The replaceable plug of a surge arrester needs its upper contact blade, which links the sprung disconnector leaf inside to a fork in the base. Volume is 40,000 a year.

Datum: the centre of the plug's rear face; x forward, y across, z up, in mm.
- The fork's jaws are 8 wide, centred on y 1.75, z 10. They start at x -2.6, grip a 1 mm thickness at x -4.8 with about 27 N each, and end in a back at x -14.3.
- A wrong plug stops 9.6 before home. Its blade must then stay 2 short of the jaws.
- The leaf lies flat against this part at y -3, over z ±7.
- Two 1.8 mm pegs of the plastic frame stand at x 5.8, z ±3, along y.
- Inside the plug there is room from x 2 to 10.3. The frame's rear wall has a slot 1.2 high at z 10, open from the -y side up to y 5.6.

It carries surges of 12.5 kA (10/350 µs), 39,000 A²s.

Leaf and fork need faces at right angles: the leaf's is upright, the fork's level. One piece of 1 mm copper strip does both, pressed, bent once and tinned, so there is no extra joint in the surge path.

- **Plate:** 8 mm wide, to fit the room inside the plug, and reaching down to z -7 so that it backs the leaf's full 14 mm. Two 2 mm holes fit over the pegs.
- **Blade:** 7.5 mm wide, just under the fork's 8 mm. It reaches 10 mm behind the rear face, 5.2 mm past the point of grip. On a wrong plug its tip stops 2.2 mm short of the jaws.
- **Tip:** the corners are cut by 1.5 mm to help it find its way in.
- **Bend:** the inside radius is 0.8 mm, so the bend ends 0.2 mm before the blade's edge and the blade stays flat.
- **Section:** 7.5 mm² warms by 39,000 × 1.75e-8 / ((7.5e-6)² × 3.45e6) = 3.5 K in a surge.

CAD program (CadQuery, mm):

```python
"""Plug blade."""

import cadquery as cq

WIDTH = 17.5
HALF = WIDTH / 2
BLADE_Z, BLADE_T, BLADE_R, BLADE_Y, BLADE_L, BLADE_LEAD = 10, 1, 0.8, (-2, 5.5), 10, 1.5
VARISTOR_T = 2
FILM = 0.05
PLATE_T = 0.4
PARTITION = 1
REAR_X = 2
POCKET_REAR = 10.3
LEAF_W = 14
STAKES, STAKE_D = [(5.8, -3), (5.8, 3)], 1.8
OUTER_Y = (PARTITION + PLATE_T) / 2
CENTRE_Y = OUTER_Y + VARISTOR_T + 2 * FILM + (PLATE_T + BLADE_T) / 2
BLADE_ROOT = (REAR_X + 0.1, POCKET_REAR - 0.2)


def strip():
    """Plate that turns into the upper blade."""
    start = -LEAF_W / 2
    outer, inner = -CENTRE_Y - BLADE_T / 2, -CENTRE_Y + BLADE_T / 2
    top, under = BLADE_Z + BLADE_T / 2, BLADE_Z - BLADE_T / 2
    r = BLADE_R + BLADE_T
    return (
        cq.Workplane("YZ")
        .workplane(offset=BLADE_ROOT[0])
        .moveTo(outer, start)
        .lineTo(outer, top - r)
        .tangentArcPoint((outer + r, top), relative=False)
        .lineTo(BLADE_Y[1], top)
        .lineTo(BLADE_Y[1], under)
        .lineTo(inner + BLADE_R, under)
        .tangentArcPoint((inner, under - BLADE_R), relative=False)
        .lineTo(inner, start)
        .close()
        .extrude(BLADE_ROOT[1] - BLADE_ROOT[0])
    )


def blade():
    tongue = (
        cq.Workplane("XY")
        .box(BLADE_L + BLADE_ROOT[0], BLADE_Y[1] - BLADE_Y[0], BLADE_T, centered=(False, False, True))
        .translate((-BLADE_L, BLADE_Y[0], BLADE_Z))
        .faces("<X")
        .edges("|Z")
        .chamfer(BLADE_LEAD)
    )
    return strip().union(tongue)


def stake_holes():
    return cq.Workplane("XZ").pushPoints(STAKES).circle(STAKE_D / 2 + 0.1).extrude(HALF)


result = blade().cut(stake_holes())
```
